The underside of a robot's forearm has a service opening. Its lid also carries the gripper's connections. The datum is the elbow axis at the underside; the tool lies toward -x.

Seat: a rebate 2.5 mm deep, 47.25 mm in radius about the datum, running straight to x = -200.25 with 19.25 mm corners. The opening within it is 8.25 mm smaller all round. M3 threads at (42.5, 0), (-30, ±42.5), (-115, ±42.5) and (-195.5, ±26).

To carry:
- a 25-pin D-sub, 10 mm deep, posts 47 mm apart;
- a 19 mm push button, 24 mm deep;
- air elbows with two M14 and one M12 stems, 18 mm deep.

Inside:
- hoses come down at the datum;
- a motor ends 16 mm up over x -95 to -55, y -42 to -2;
- a shaft ends 16 mm up at (-150, 0).

The underside must stay flush at its screws. Hand loads only. 300 a year.

The rebate fixes the outline, so the real work is placing five fittings under a crowded forearm.

The three air elbows go in a row at x = -8, y = -22, 0 and 22, right where the hoses come down. The button is the deepest fitting, so it sits at (-97, 12), beside the motor's end and not below it. The socket goes at (-143, -26), to one side of the shaft and nearest the gripper.

I laser-cut the panel from 2.5 mm 5052, which fills the rebate exactly and stays flat. It needs no bends. The edge is 0.25 mm inside the rebate all round, enough for paint and cutting tolerance. Seven countersunk holes keep the M3 heads flush.

The socket's cut-out passes its rear shell and runs out into the post holes, so the socket goes in from outside.

The model, in FreeCAD:

```python
"""Bottom panel. Carries the user socket, the brake button and the air elbows."""

import math
import FreeCAD as App
import Part
from FreeCAD import Vector


def tan(angle):
    return math.tan(math.radians(angle))


def pairs(*points):
    """Points and their mirror images across the x axis."""
    return [(x, side * y) for x, y in points for side in (-1, 1)]


CLEAR = {3: 3.4, 4: 4.5, 5: 5.5, 6: 6.6}
SUNK_HEAD = 6.72
SHEET_T = 2.5
DSUB = {"E": (25, 16.9, 19.3), "B": (47, 39, 41.3), "C": (63.5, 55.4, 57.7)}  # IEC 60807 shells: screw pitch, length of the nose and of the rear shell
DSUB_REAR_H = 10.7
DSUB_SIDE = 10
DSUB_PLAY = (1.4, 0.8)
AIR_TUBES, AIR_THREAD = (6, 6, 4), {6: 14, 4: 12}
JACK_HOLE = 3.2
HATCH_LEDGE = 8
BELLY_HATCH = (39, 192)
BELLY_SCREWS = [(42.5, 0), *pairs((-30, 42.5), (-115, 42.5), (-195.5, 26))]
USER_OUTLET, BUTTON_AT, BUTTON_D = (-143, -26), (-97, 12), 19
AIR_OUTLETS = [(-8, y) for y in (-22, 0, 22)]


def line(a, b):
    return Part.LineSegment(a, b).toShape()


def arc(a, b, c):
    return Part.Arc(a, b, c).toShape()


def drill(places, d, depth, lead=0):
    """Round holes up from z = 0, with a 45 degree lead-in or countersink."""
    tools = []
    for x, y in places:
        tools.append(Part.makeCylinder(d / 2, depth, Vector(x, y, 0)))
        if lead:
            tools.append(Part.makeCone(d / 2 + lead, d / 2, lead, Vector(x, y, 0)))
    return tools


def countersink(places):
    return drill(places, CLEAR[3], SHEET_T, (SUNK_HEAD - CLEAR[3]) / 2)


def hatch(size, grow=0):
    """An opening that is round about the origin and runs toward -x."""
    radius, reach = size[0] + grow, size[1] + grow
    corner = 11 + grow
    inset = corner * (1 - math.sqrt(0.5))
    return Part.Face(Part.Wire([
        arc(Vector(0, -radius, 0), Vector(radius, 0, 0), Vector(0, radius, 0)),
        line(Vector(0, radius, 0), Vector(corner - reach, radius, 0)),
        arc(Vector(corner - reach, radius, 0), Vector(inset - reach, radius - inset, 0), Vector(-reach, radius - corner, 0)),
        line(Vector(-reach, radius - corner, 0), Vector(-reach, corner - radius, 0)),
        arc(Vector(-reach, corner - radius, 0), Vector(inset - reach, inset - radius, 0), Vector(corner - reach, -radius, 0)),
        line(Vector(corner - reach, -radius, 0), Vector(0, -radius, 0)),
    ]))


def rounded(corners):
    """A polygon from (x, y, radius) corners."""
    points = [Vector(x, y, 0) for x, y, _ in corners]
    arcs = []
    for i, (x, y, radius) in enumerate(corners):
        p = points[i]
        u = (points[i - 1] - p).normalize()
        v = (points[(i + 1) % len(points)] - p).normalize()
        half = u.getAngle(v) / 2
        reach = radius / math.tan(half)
        middle = p + (u + v).normalize() * (radius / math.sin(half) - radius)
        arcs.append((p + u * reach, middle, p + v * reach))
    edges = []
    for i, points_on_arc in enumerate(arcs):
        edges.append(arc(*points_on_arc))
        edges.append(line(points_on_arc[2], arcs[(i + 1) % len(arcs)][0]))
    return Part.Face(Part.Wire(edges))


def dsub_shape(length, height):
    """A D that is length across at its widest."""
    radius = height / 4
    wide = length / 2 - radius + radius / tan(45 - DSUB_SIDE / 2)
    narrow = wide - height * tan(DSUB_SIDE)
    return rounded([(-wide, height / 2, radius), (-narrow, -height / 2, radius), (narrow, -height / 2, radius), (wide, height / 2, radius)])


def slot(pitch, width):
    x, r = pitch / 2, width / 2
    return Part.Face(Part.Wire([
        line(Vector(-x, -r, 0), Vector(x, -r, 0)),
        arc(Vector(x, -r, 0), Vector(x + r, 0, 0), Vector(x, r, 0)),
        line(Vector(x, r, 0), Vector(-x, r, 0)),
        arc(Vector(-x, r, 0), Vector(-x - r, 0, 0), Vector(-x, -r, 0)),
    ]))


def dsub_cut(shell):
    """It passes the rear shell, and runs out into the holes of the two jack posts."""
    pitch, _, length = DSUB[shell]
    up = Vector(0, 0, SHEET_T)
    opening = dsub_shape(length + DSUB_PLAY[0], DSUB_REAR_H + DSUB_PLAY[1]).extrude(up)
    return opening.fuse(slot(pitch, JACK_HOLE).extrude(up)).removeSplitter()


sheet = hatch(BELLY_HATCH, HATCH_LEDGE).extrude(Vector(0, 0, SHEET_T))

user_cut = dsub_cut("B").rotated(Vector(0, 0, 0), Vector(0, 0, 1), 180)
sheet = sheet.cut(user_cut.translated(Vector(*USER_OUTLET, 0)))

holes = drill([BUTTON_AT], BUTTON_D + 0.4, SHEET_T)
for centre, tube in zip(AIR_OUTLETS, AIR_TUBES):
    holes += drill([centre], AIR_THREAD[tube] + 0.4, SHEET_T)

for tool in holes + countersink(BELLY_SCREWS):
    sheet = sheet.cut(tool)

result = sheet.removeSplitter()
Part.show(result)
```
